The robot's body is an open steel box, and its lid is also a load deck. Design the frame around the opening, on which the lid seals.

Millimetres: x from the centreline, both sides alike; y back from the front axle. The 2 mm walls below follow x 122 at y -108; 197 from 33 to 432; 170 at 432; 126 at 580. These must pass through: a battery tray reaching x 182, from y 65 to 395, and an electronics box reaching x 112, from y -84 to 24. Two M6 screws with 10.5 mm heads lie deep below, at x 80, y 548, and must be reached from above. The body also needs two vents that snap into 14 mm holes.

Four M6 screws hold the lid, at x 80, y -97 and x 121, y 495. It must stop 5 mm above the frame, over an 8 mm wide foam seal. The deck carries 900 N in rain. Fifty a year.

The opening wants to be large and the seal wants land, so the frame is as narrow as both allow. Along the sides the opening reaches x 183. The battery tray passes with 1 mm to spare on each side, and 14 mm of land is left for an 8 mm seal set back 2 mm from the edge. In front, the opening widens from x 118 at y -86 and clears the electronics box. At the rear it narrows to x 107, which leaves land for the lid's screws.

I cut it in one piece from 3 mm S235, with no joint for the seal to cross, and weld it to the walls. Four 8.7 mm holes take pressed-in M6 standoffs, 8 mm long. They stand 5 mm above the sheet, so the lid lands on steel and the foam is always squeezed alike.

The 14 mm vent holes go at x 80, y 548, right above the deep screws. A screw and its key pass through before the vents are snapped in, so two holes do both jobs.

The part in build123d (millimetres):

```python
"""Body rim."""

from build123d import *

THIN = 2
MEDIUM = 3
CLINCH = {4: (5.4, 7.9, 2), 6: (8.7, 11, 4)}  # self-clinching nuts: shank, body, height
BODY_FRONT = -108
BODY_REAR = 580
BODY_HALF = 197
BODY_PLAN = [(122, BODY_FRONT), (BODY_HALF, 33), (BODY_HALF, 432), (170, 432), (126, BODY_REAR)]
RIM_OPENING = [(118, -86, 6), (183, 36, 6), (183, 418, 2), (158, 418, 2), (143, 470, 6), (107, 482, 6), (107, 526, 6)]
LID_SCREWS = [(s * x, y) for x, y in ((80, -97), (121, 495)) for s in (1, -1)]
SEAT_X, BREATHER = 114, (80, 548)
BODY_SCREWS = [(s * SEAT_X, y) for s in (1, -1) for y in (-60, 30, 460)] + [(s * BREATHER[0], BREATHER[1]) for s in (1, -1)]
BREATHER_D = 14


def outline(*corners):
    """A face through the corners (u, v); a third number rounds that corner."""
    face = Face(Wire.make_polygon([(c[0], c[1], 0) for c in corners]))
    for u, v, r in (c for c in corners if len(c) == 3):
        face = face.fillet_2d(r, [face.vertices().sort_by_distance((u, v, 0))[0]])
    return face if face.normal_at().Z > 0 else -face


def both_sides(*half):
    """The corners of a symmetric outline, from those of its +u half."""
    return [*half, *[(-c[0], *c[1:]) for c in reversed(half)]]


def holes(points, d):
    """Round holes in the sketch."""
    with Locations(*points):
        Circle(d / 2, mode=Mode.SUBTRACT)


def body_outline():
    radii = (2 * THIN, 2 * THIN, 2 * THIN, THIN, 2 * THIN)
    return outline(*both_sides(*[(*corner, r) for corner, r in zip(BODY_PLAN, radii)]))


with BuildPart() as rim:
    with BuildSketch():
        add(body_outline())
        add(outline(*both_sides(*RIM_OPENING)), mode=Mode.SUBTRACT)
        holes(LID_SCREWS, CLINCH[6][0])
        holes(BODY_SCREWS[-2:], BREATHER_D)
    extrude(amount=MEDIUM)

result = rim.part
```
